The motor of a robot's base joint hangs its shaft into a gear chamber. Design the pinion on that shaft. All heights are measured down from the motor's flange face.

- Shaft: Ø16, ending at 32 mm, with a 5 mm wide key whose top lies 10 mm from the axis. The motor's pilot reaches down 2.5 mm.
- Mating gear: 69 teeth, module 1.5, 20°, axis 67.5 mm away, teeth from 28 to 42 mm.
- The pinion goes in with the motor, through a Ø42 hole.
- Peak torque 5.5 N m in both directions, up to about 4000 rpm.
- It must not creep along the shaft.
- Oil spray. Annual need: 400.

The mating gear lies mostly below the shaft's end, so the pinion has to hang from a long hub. It is 37.5 mm long in all: a Ø26 hub above, and 15 mm of teeth below that cover the gear's 14 mm with 0.5 mm to spare at each end. The shaft fills the upper 27 mm of the bore.

Tooth count follows from the centres: 2 × 67.5 / 1.5 − 69 = 21, enough to avoid undercut. The tip diameter of 34.5 mm passes the Ø42 hole.

16MnCr5 is turned, hobbed and case-hardened; the bore is then ground to 16.02 mm so that it slides on. The key carries the torque, 5.5 / 0.008 = 690 N at the shaft's surface. An M4 set screw opposite the keyway, in the hub and clear of the teeth, stops the pinion from creeping.

The part in FreeCAD (millimetres):

```python
"""Pinion of the base joint (A1). z points up to the motor; z = 0 lies 42 mm below its flange face, at the lower end of the mating gear's teeth."""

import math
import FreeCAD as App
import Part
from FreeCAD import Vector

LEAD = 0.5  # lead-in chamfers


def polar(radius, angle):
    return radius * math.cos(math.radians(angle)), radius * math.sin(math.radians(angle))


A1_MODULE = 1.5
A1_TEETH = (69, 21)


def tip(module, teeth):
    return module * (teeth + 2)


def half_tooth(module, teeth, radius, backlash):
    """Half the angle of an involute tooth at that radius, in radians."""
    base, involute = module * teeth / 2 * math.cos(math.radians(20)), lambda a: math.tan(a) - a
    return (math.pi / 2 - backlash / module) / teeth + involute(math.radians(20)) - involute(math.acos(min(base / radius, 1)))


SHAFT = 16
PINION_BORE, PINION_HUB, PINION_SCREW_Z = SHAFT + 0.02, 26, 27
module, teeth, backlash = A1_MODULE, A1_TEETH[1], 0.06
face = (-0.5, 14.5)  # from, to
end = 37
key = (5, 10.3)  # width, and its floor from the axis
screw = 4

# Blank; every outside corner is broken
outer, hub, bore = tip(module, teeth) / 2, PINION_HUB / 2, PINION_BORE / 2
outline = [
    (bore + LEAD, face[0]),
    (outer - LEAD, face[0]),
    (outer, face[0] + LEAD),
    (outer, face[1] - LEAD),
    (outer - LEAD, face[1]),
    (hub, face[1]),
    (hub, end - LEAD),
    (hub - LEAD, end),
    (bore + LEAD, end),
    (bore, end - LEAD),
    (bore, face[0] + LEAD),
]
points = [Vector(r, 0, z) for r, z in outline]
half = Part.Face(Part.makePolygon(points + points[:1]))
half.rotate(Vector(0, 0, 0), Vector(0, 0, 1), 180 / teeth)  # the seam falls in a tooth gap and in the keyway
blank = half.revolve(Vector(0, 0, 0), Vector(0, 0, 1), 360)

# Tooth gap, on the x axis
pitch_r, base = module * teeth / 2, module * teeth / 2 * math.cos(math.radians(20))
root, top = pitch_r - 1.25 * module, pitch_r + 1.2 * module
start = max(root, base)
flank = [polar(r, 180 / teeth - math.degrees(half_tooth(module, teeth, r, backlash))) for r in (root, start, (start + top) / 2, top)]
below = face[0] - 1
a, b = [[Vector(x, side * y, below) for x, y in flank] for side in (1, -1)]
gap = Part.Face(Part.Wire([
    Part.LineSegment(a[0], a[1]).toShape(),
    Part.Arc(a[1], a[2], a[3]).toShape(),
    Part.LineSegment(a[3], b[3]).toShape(),
    Part.Arc(b[3], b[2], b[1]).toShape(),
    Part.LineSegment(b[1], b[0]).toShape(),
    Part.LineSegment(b[0], a[0]).toShape(),
])).extrude(Vector(0, 0, face[1] + 1 - below))
gaps = [gap.rotated(Vector(0, 0, 0), Vector(0, 0, 1), (k + 0.5) * 360 / teeth) for k in range(teeth)]

keyway = Part.makeBox(key[1], key[0], end - face[0] + 2, Vector(0, -key[0] / 2, face[0] - 1))

# Set screw thread
thread = Part.makeCylinder(screw / 2, 7, Vector(-hub - 1, 0, PINION_SCREW_Z), Vector(1, 0, 0))

result = blank.cut(gaps).cut(keyway).cut(thread)
Part.show(result)
```
